A wheel hub has two tapered roller bearings on one axle, clamped by a locknut. Something must keep their inner rings apart and so set the end play.

- The faces to be held apart are 64 mm from each other nominally. The real distance varies from hub to hub.
- End play after clamping must be 0.03 to 0.08 mm.
- From the inner bearing, the axle is at most 55.02 mm in diameter for 12 mm, then 59.8 mm. The last 4 mm, at the outer bearing, is a ground seat of 60.02 mm.
- The part slides on from the inner end, after the outer bearing.
- The housing bore around it is 90 mm at its narrowest.
- The inner bearing is a 30211, the outer one a 30212. To clear their cages, whatever bears on the facing ends of their inner rings may be at most 64 mm across at the inner bearing and 69 mm at the outer.
- It takes the nut's clamp and up to 2.7 kN of side force from the wheel.
- It runs in grease, sealed in.
- Four hubs a vehicle: 200 a year.

End play of a few hundredths cannot come from stacked tolerances of housing, bearings and axle. The spacer is therefore the piece that gets fitted. Each hub is measured, and both faces are ground to suit.

A ring does this best: 68 mm outside, 60.2 mm bore, turned 65 mm long, and stepped at its inner end. The bore clears the 60.02 mm seat by 0.18 mm, so the ring slides on by hand and still stays nearly central. Within the 90 mm housing it has 11 mm of room all round.

A ring of the nominal 64 mm has nothing to grind: each bearing may be 0.2 mm wider overall and its inner ring 0.15 mm narrower than nominal, so the gap can be 0.7 mm longer, and the end play adds up to 0.08 mm. This one is therefore turned to 65 mm, +0.1/0, which leaves 0.22 mm for the housing's own error and for cleaning up both faces. It is ground down to suit, and its edges are broken again.

A plain end of 68 mm is 4 mm too wide for the inner bearing, whose cage it can rub. That end is therefore turned down to 63 mm for 6 mm, and bored only 56 mm for its first 8 mm, where the axle is 55.02 mm at most. The ring cannot go on the wrong way round, for the small bore stops where the axle thickens.

It is turned from hollow C45 bar, which wastes little, and grinds cleanly. The corners have 0.5 mm chamfers, leaving about 584 mm² of face at the outer end, and about 467 mm² at the stepped inner end. The wheel's side force adds at most 2,700/467 = 5.8 MPa to the nut's clamp. An oil film is enough protection, since the ring lives in grease, and a plated layer would spoil the ground length.

CAD program (CadQuery, mm):

```python
"""Cone spacer. The locknut clamps both cones against it; it is ground to suit its hub, for 0.03 to 0.08 of end play."""

import cadquery as cq

LEAD = 0.5  # chamfer on every turned edge
INNER_BORE, INNER_CONE = 55, 21  # bearing 30211
OUTER_BORE, OUTER_CONE = 60, 22  # bearing 30212
CONE_Y = (355, 462)  # the outer faces of the two cones
GRINDING_STOCK = 1  # over the nominal gap between the cones
CONE_SPACER_D, CONE_SPACER_LENGTH = 68, CONE_Y[1] - OUTER_CONE - CONE_Y[0] - INNER_CONE + GRINDING_STOCK
CONE_SPACER_NECK, CONE_SPACER_LAND = (63, 6), (INNER_BORE + 1, 8)  # outside and bore of the inner end, with their lengths: it clears the inner bearing's cage
CONE_SPACER_OUT, CONE_SPACER_BORE = ([(end, 0), (end, depth), (d, depth), (d, CONE_SPACER_LENGTH)]
                                     for (end, depth), d in ((CONE_SPACER_NECK, CONE_SPACER_D), (CONE_SPACER_LAND, OUTER_BORE + 0.2)))
INSIDE_CORNERS = [(round(d, 3), round(z, 3)) for d, z in (CONE_SPACER_OUT[1], CONE_SPACER_BORE[2])]  # these stay sharp

spacer = (
    cq.Workplane("XZ")
    .polyline([(d / 2, z) for d, z in CONE_SPACER_OUT + CONE_SPACER_BORE[::-1]])
    .close()
    .revolve(360, (0, 0, 0), (0, 1, 0))
    .edges("%CIRCLE")
    .filter(lambda e: (round(2 * e.radius(), 3), round(e.Center().z, 3)) not in INSIDE_CORNERS)
    .chamfer(LEAD)
)

result = spacer
```
